To strip the tip from a hand pipette, two rods must go down 4.5 mm against 17 N in all, while the thumb may give 10 N at most and could press with 30 N by mistake. Measured from the plunger's axis and the height of the pivot, this lever turns on a 2 mm pin 9.7 mm behind the axis, where fixed lugs fill the middle 7.4 mm; the rods' 3.8 mm heads lie 8.5 mm to each side, 5.2 mm in front and 2 mm down. A 13.1 mm screw neck stands on the axis, with a 16.5 mm collar round it from 3 mm up, and the way out is a slot 8.2 mm wide in the front panel, 13.9 mm from the axis, whose foot 3.75 mm below the pivot stops the lever; at rest its neck bears up against the top cap's front edge, 7.3 mm above the pivot and 14 mm from the axis. Outside, it carries a coloured rim with two barbs, 11 mm apart and 18 mm from the axis; 60,000 a year, all steamed at 121 °C.

The rods need more force than the thumb may give, so the lever has to multiply it. With the thumb 25 mm in front of the axis, the arms are 34.7 and 14.9 mm: 17 x 14.9 / 34.7 = 7.3 N. The rest of the 10 N is reserve for a tight tip.

A fork passes the screw neck with about 0.6 mm to spare on each side. The two upright inner front corners of its eye lugs are bevelled by 0.5 mm. Sharp ones would swing at 17.5° to 6.51 mm from the axis, where the neck has tapered to 12.9 mm, so 0.05 mm would be left and the 0.1 mm of side play at the pivot would use it up. The bevels leave 0.34 mm, or 0.27 mm with that play taken up. Round lobes of 2 mm radius press the rods, so the contact stays below the lobe's centre as the lever swings 17.5°. In front, a 7.8 mm wide neck climbs past the collar and leaves through the slot.

If the rods jam under 30 N, each arm bends with 30 x 19.8 / 2 = 297 N·mm. Its 3 x 3 mm section then sees 66 MPa, which PPS-GF40 bears, also after steaming. It is moulded, and one side pin forms both eyes.

The thumb pad stands 0.2 mm above the coloured rim and takes the push itself. Pockets in its sides hold the barbs.

The part in FreeCAD (millimetres):

```python
"""Ejector lever, placed from the plunger's axis with its front toward -Y.

Heights count from the point of the pipette's tip, so the pivot lies at Z = 231.
"""

import math

import FreeCAD as App
import Part
from FreeCAD import Vector

PLAY, GRIP = 0.1, 0.08  # running and press fits in the mouldings
FOOT_Z = 142
SEAT_Z = 240.3
TOP_Z = 242
FRONT_R = 13
FRONT_LEAN = 0.01
BROW_DROP = 2
STRIP_TOP_W = 16.6
LUG_W = 2.8
PIVOT_Y = 9.7
PIVOT_Z = 231
EYE_D = 2.15
PUSH_X = 8.5
PUSH_Y = -5.2
LOBE_R = 2
NECK_W, NECK_Z, BROW_Z = 7.8, 234.5, SEAT_Z - BROW_DROP
THUMB_Z, THUMB_H, THUMB_Y, THUMB_RIM, THUMB_TILT = 237, 2.8, -26, 2, 7
CATCH_X, CATCH_Y, CATCH_Z, CATCH_W = 5.5, -18, 1.2, 1.6  # two barbs snap the button to the lever


def both(shape, x, y=0, z=0):
    return [shape.translated(Vector(side * x, y, z)) for side in (1, -1)]


def front_r(z):
    return FRONT_R + FRONT_LEAN * (z - FOOT_Z)


def cross_cylinder(radius, length):
    """Cylinder along x, centred on the origin."""
    cylinder = Part.makeCylinder(radius, length, Vector(0, 0, -length / 2))
    cylinder.rotate(Vector(0, 0, 0), Vector(0, 1, 0), 90)
    return cylinder


def slot(radius):
    """Upright slot with its end centres at y = 0 and y = -1.2."""
    z = PIVOT_Z - 1
    a, b = Vector(radius, -1.2, z), Vector(radius, 0, z)
    c, d = Vector(-radius, 0, z), Vector(-radius, -1.2, z)
    wire = Part.Wire([
        Part.makeLine(a, b),
        Part.Arc(b, Vector(0, radius, z), c).toShape(),
        Part.makeLine(c, d),
        Part.Arc(d, Vector(0, -1.2 - radius, z), a).toShape(),
    ])
    return Part.Face(wire).extrude(Vector(0, 0, 3))


def disc(radius, x=0, y=0):
    return Part.Face(Part.Wire(Part.makeCircle(radius, Vector(x, y, 0))))


def thumb_outline(inset):
    top_x = STRIP_TOP_W / 2 - inset
    low_x, low_y = 6.8 - inset, THUMB_Y + inset
    corner_r = 3.6 - inset

    # the side arc leaves the top corner straight down and ends at (low_x, low_y)
    dx, dy = top_x - low_x, -10 - low_y
    side_r = (dx ** 2 + dy ** 2) / (2 * dx)
    side_x = top_x - side_r

    # the corner arc touches the side arc and the low edge
    corner_y = low_y + corner_r
    angle = math.asin((-10 - corner_y) / (side_r - corner_r))
    corner_x = side_x + (side_r - corner_r) * math.cos(angle)
    mid_angle = (angle + math.pi / 2) / 2

    def on_side(a):
        return Vector(side_x + side_r * math.cos(a), -10 - side_r * math.sin(a), 0)

    def flipped(p):
        return Vector(-p.x, p.y, p.z)

    top, side_mid, bend = on_side(0), on_side(angle / 2), on_side(angle)
    corner_mid = Vector(corner_x + corner_r * math.cos(mid_angle), corner_y - corner_r * math.sin(mid_angle), 0)
    low = Vector(corner_x, low_y, 0)
    pad = Part.Face(Part.Wire([
        Part.makeLine(flipped(top), top),
        Part.Arc(top, side_mid, bend).toShape(),
        Part.Arc(bend, corner_mid, low).toShape(),
        Part.makeLine(low, flipped(low)),
        Part.Arc(flipped(low), flipped(corner_mid), flipped(bend)).toShape(),
        Part.Arc(flipped(bend), flipped(side_mid), flipped(top)).toShape(),
    ]))

    pad = pad.cut(disc(front_r(TOP_Z) + 0.4))
    if inset > 1:  # the button's ends wrap round the lever's nose
        for end_disc in both(disc(inset + 0.4), NECK_W / 2 + 1 + inset, -12):
            pad = pad.cut(end_disc)
    pad = pad.Faces[0]
    pad.rotate(Vector(0, -front_r(TOP_Z), 0), Vector(1, 0, 0), THUMB_TILT)
    return pad.translated(Vector(0, 0, THUMB_Z))


def catch_pockets():
    width = CATCH_W + 0.4
    pocket = Part.makeBox(1, width, 3, Vector(-0.5, -width / 2, -3))
    return both(pocket, CATCH_X + 0.4, CATCH_Y, THUMB_Z + CATCH_Z + PLAY)


eye_x = LUG_W / 2 + 2.4

# fork round the plunger
lever = slot(10.1).cut(slot(7.1))
lug = Part.makeBox(3, 4, 3, Vector(-1.5, -2, 0))
lever = lever.multiFuse(both(lug, eye_x + 1.5, PIVOT_Y - 2, PIVOT_Z - 1))
lever = lever.cut(Part.makeBox(2 * eye_x, 10, 5, Vector(-eye_x, PIVOT_Y - 5, PIVOT_Z - 2))).removeSplitter()

# bevels of 0.5 on the lugs' inner front corners, which swing toward the screw neck
bevel_r = (eye_x + PIVOT_Y - 4 + 0.5) / math.sqrt(2)  # from the plunger's axis to each bevel
bevels = Part.makeBox(bevel_r, bevel_r, 5, Vector(0, 0, PIVOT_Z - 2))
bevels.rotate(Vector(0, 0, 0), Vector(0, 0, 1), 45)
lever = lever.cut(bevels).removeSplitter()

lever = lever.multiFuse(both(cross_cylinder(2.2, 3), eye_x + 1.5, PIVOT_Y, PIVOT_Z)).removeSplitter()
lever = lever.multiFuse(both(cross_cylinder(LOBE_R, 2.4), PUSH_X, PUSH_Y, PIVOT_Z)).removeSplitter()

# neck
neck_points = [
    (-8.4, NECK_Z - 0.3), (-12.6, BROW_Z - 0.4), (-14, BROW_Z), (-20, BROW_Z), (-20, THUMB_Z - 1.2), (-14.8, NECK_Z),
    (-11.45, NECK_Z), (-11.35, PIVOT_Z - 1), (-8.3, PIVOT_Z - 1),
]
neck_wire = Part.makePolygon([Vector(-NECK_W / 2, y, z) for y, z in neck_points + neck_points[:1]])
neck = Part.Face(neck_wire).extrude(Vector(NECK_W, 0, 0))
lever = lever.fuse(neck).removeSplitter()

lever = lever.fuse(thumb_outline(0.5).extrude(Vector(0, 0, -0.8))).removeSplitter()
button_seat = thumb_outline(THUMB_RIM - GRIP / 2).extrude(Vector(0, 0, THUMB_H + 0.2))
lever = lever.fuse(button_seat).removeSplitter()

for pocket in catch_pockets():
    lever = lever.cut(pocket)
lever = lever.cut(cross_cylinder(EYE_D / 2, 20).translated(Vector(0, PIVOT_Y, PIVOT_Z)))

result = lever.removeSplitter()
Part.show(result)
```
